The hand crank that racks a circuit breaker folds straight and is stowed in the cradle. Its arm joins the handle to the shank that drives the screw; this brief covers the arm alone. We build 3,000 cranks a year.

- Handle and shank are round rods, 12 mm across, each with a slot 4.2 mm wide and a 4 mm hinge pin. The pins are 80 mm apart.
- The floor of each slot lies 5.7 mm from the pin's axis.
- Both joints fold from straight to 90° either way.
- Stowed, the crank slides into a tube of 13 mm bore.
- A shear pin lets go at 8 N m, so the hand can push with 8 N m / 80 mm = 100 N, square to both arm and shank. It may hold the knob, 66 mm out from the arm.

Folded out, the arm is pushed across its thin side, and the slots allow only 4 mm of thickness. Width is limited too: with a half width of 5.5 the ends and edges turn clear of the slot floors at 5.7. So the section is 11 x 4, which also passes the 13 mm tube, being 11.7 across its corners.

Strength then has to come from the steel. Where the arm leaves the shank, 6 mm from the pin, it bends with 100 N x 74 mm / 29.3 mm³ = 252 MPa. A hand on the knob also twists it, with 100 N x 66 mm = 6.6 N m, or some 144 MPa of shear. Together that equals about 355 MPa, the yield of S355, so I take 42CrMo4, quenched and tempered to a yield of 900 MPa, 2.5 times as much. Soft-annealed, as sheet is often sold, it yields at little over 400 MPa and won't do. The shear pin should give way long before the arm does.

The shape is a flat link with round ends, cut by laser, quenched and tempered, and blackened. Its two holes are drilled to 4.1 and turn freely on the pins.

The model, in build123d:

```python
"""Crank arm."""

from math import acos, atan2, cos, degrees, radians, sin
from build123d import *

def polar(radius, angle):
    return Vector(radius * cos(radians(angle)), radius * sin(radians(angle)))


def heading(way):
    return degrees(atan2(way.Y, way.X))


ORIGIN = Vector(0, 0)
CRANK_PINS = (68, 148)


def belt(*wheels):
    """The outline that runs anticlockwise round circles (centre, radius). A negative radius is a hollow, 0 a corner."""
    wheels = [(Vector(centre), radius) for centre, radius in wheels]
    pairs = list(zip(wheels, wheels[1:] + wheels[:1]))
    normals = [heading(b - a) - degrees(acos((ra - rb) / (b - a).length)) for (a, ra), (b, rb) in pairs]
    with BuildSketch() as sketch:
        with BuildLine():
            for k, ((a, ra), (b, rb)) in enumerate(pairs):
                come, go = normals[k - 1], normals[k]
                if ra:
                    turn = (go - come) % 360 if ra > 0 else -((come - go) % 360)
                    ThreePointArc(a + polar(ra, come), a + polar(ra, come + turn / 2), a + polar(ra, go))
                Line(a + polar(ra, go), b + polar(rb, go))
        make_face()
    return sketch.sketch


def slot(a, b, wide):
    return belt((a, wide / 2), (b, wide / 2))


def discs(d, *centres):
    with BuildSketch() as sketch:
        with Locations(*centres):
            Circle(d / 2)
    return sketch.sketch


def pierce(*sketches):
    extrude([face for sketch in sketches for face in sketch.faces()], 30, both=True, mode=Mode.SUBTRACT)


def holes(d, *centres):
    pierce(discs(d, *centres))


ends = ORIGIN, (CRANK_PINS[1] - CRANK_PINS[0], 0)
with BuildPart() as arm:
    extrude(slot(*ends, 11), 4)
    holes(4.1, *ends)

result = arm.part
```
